The lower end of a freezer door needs a closure that holds in the injected foam and passes the door's 18 kg to its hinge. Measured from the middle of the door's inner face at its lower end, the 0.8 mm outer skin has its inside faces 324.2 mm left, 348.2 mm right and 41.2 mm forward, and returns on the inner face that come in to 319.8 mm on each side; the gasket groove begins 12.7 mm up. On a line 21 mm forward, a 20.1 mm bush with a 28 mm flange below enters at 326 mm right, pressed into an 8 mm steel plate that lies inside, and M8 screws at 264 and 186 mm right draw a steel stop block up against that plate; foam is injected from below through an opening that a 20 mm snap-in plug then closes, on 2,000 doors a year.

Between stop block and inner plate the sheet is only clamped, and under the bush's flange it carries 177 N on 269 mm², or 0.7 MPa. So 0.8 mm DC01 steel is enough, laser cut and folded into a channel, and powder coated after welding.

The front flange is 20 mm high and lies behind the skin for spot welds. The rear one is 12.7 mm high and ends at the gasket groove. It is 639 mm long, which leaves 0.3 mm to the skin's return at each end. Beyond it the web is cut back 2.5 mm, so that the foot slides in past the returns. The whole foot is 670.8 mm long, 0.8 mm short of the skin at each end. By itself it doesn't hold in the foam: besides these end gaps, the cut-back web leaves slots 1.7 mm wide next to the returns, 28 mm long on the right and 4 mm on the left. So before foam is injected, tape closes both lower corners from outside, from the web round onto the skin, and on the inner face up to the gasket groove, over the 0.3 mm gaps. It is peeled off when the foam has set, so that none lies under the bush's flange. Bush and stop block are fitted only then, so during foaming a waxed dummy bush and two waxed M8 screws fill their holes in foot and plate.

The bush's hole is 21 mm, so the thick plate locates the bush and the thin sheet doesn't. The screws have 9 mm holes. The 20 mm filling hole is near mid-width, so foam has about equally far to flow to both sides.

CAD program (OpenSCAD, mm):

```openscad
// Door foot. The origin is the middle of the door's inner face, 777 mm above
// its lower end; x points forward, y right and z up.

$fn = 96;

SKIN = 0.8;
LAP = 20;  // flange for spot welds and screws
RELIEF = 2.5;  // at the corners of folded boxes
CLEAR_M8 = 9;
BLANK_D = 20;
EPS = 0.01;

GAP = 12;
DOOR_T = 42;
DOOR_H = 1554;
DOOR_LEFT = -325;
DOOR_RIGHT = 349;
SEAL_W = 631;  // the gasket's middle line
SEAL_H = 1520;
GROOVE_W = 8.6;
DOOR_FILL_AT = [DOOR_T / 2, 0];
PIVOT = [GAP + DOOR_T / 2, 326];
DOOR_PIVOT = [PIVOT[0] - GAP, PIVOT[1]];
BUSH_D = 20;
STOP_BOLTS = [[0, -62], [0, -140]];

x = DOOR_T - SKIN;
y = (SEAL_W + GROOVE_W) / 2 - 0.3;
z = -DOOR_H / 2;

module block(x, y, z) {
    translate([x[0], y[0], z[0]])
        cube([x[1] - x[0], y[1] - y[0], z[1] - z[0]]);
}

module drill(d, points = [[0, 0]]) {
    for (p = points)
        translate([p[0], p[1], z - EPS])
            cylinder(d = d, h = LAP);
}

// Area within a bend radius r, open towards the top.
module trough(r, top) {
    bend = 2 * SKIN;
    hull() {
        for (u = [bend, x - bend])
            translate([u, z + bend])
                circle(r);
        translate([bend - r, top - 1])
            square([x - 2 * (bend - r), 1]);
    }
}

module channel_profile() {
    difference() {
        trough(2 * SKIN, z + LAP);
        trough(SKIN, z + LAP + EPS);
        // the rear flange ends at the gasket's groove
        translate([-EPS, -(SEAL_H + GROOVE_W) / 2])
            square([x / 2, LAP]);
    }
}

// A channel that is spot welded into the end of the pan. Tape closes its
// corners from outside while the door is foamed.
module door_cap(screws, hole) {
    difference() {
        translate([0, DOOR_RIGHT - 2 * SKIN, 0])
            rotate([90, 0, 0])
                linear_extrude(DOOR_RIGHT - DOOR_LEFT - 4 * SKIN)
                    channel_profile();
        for (corner = [[DOOR_LEFT, -y], [y, DOOR_RIGHT]])
            block([-EPS, RELIEF], corner, [z - EPS, z + LAP]);
        translate(DOOR_PIVOT) {
            drill(BUSH_D + 1);
            drill(hole, screws);
        }
    }
}

difference() {
    door_cap(STOP_BOLTS, CLEAR_M8);
    drill(BLANK_D, [DOOR_FILL_AT]);
}
```
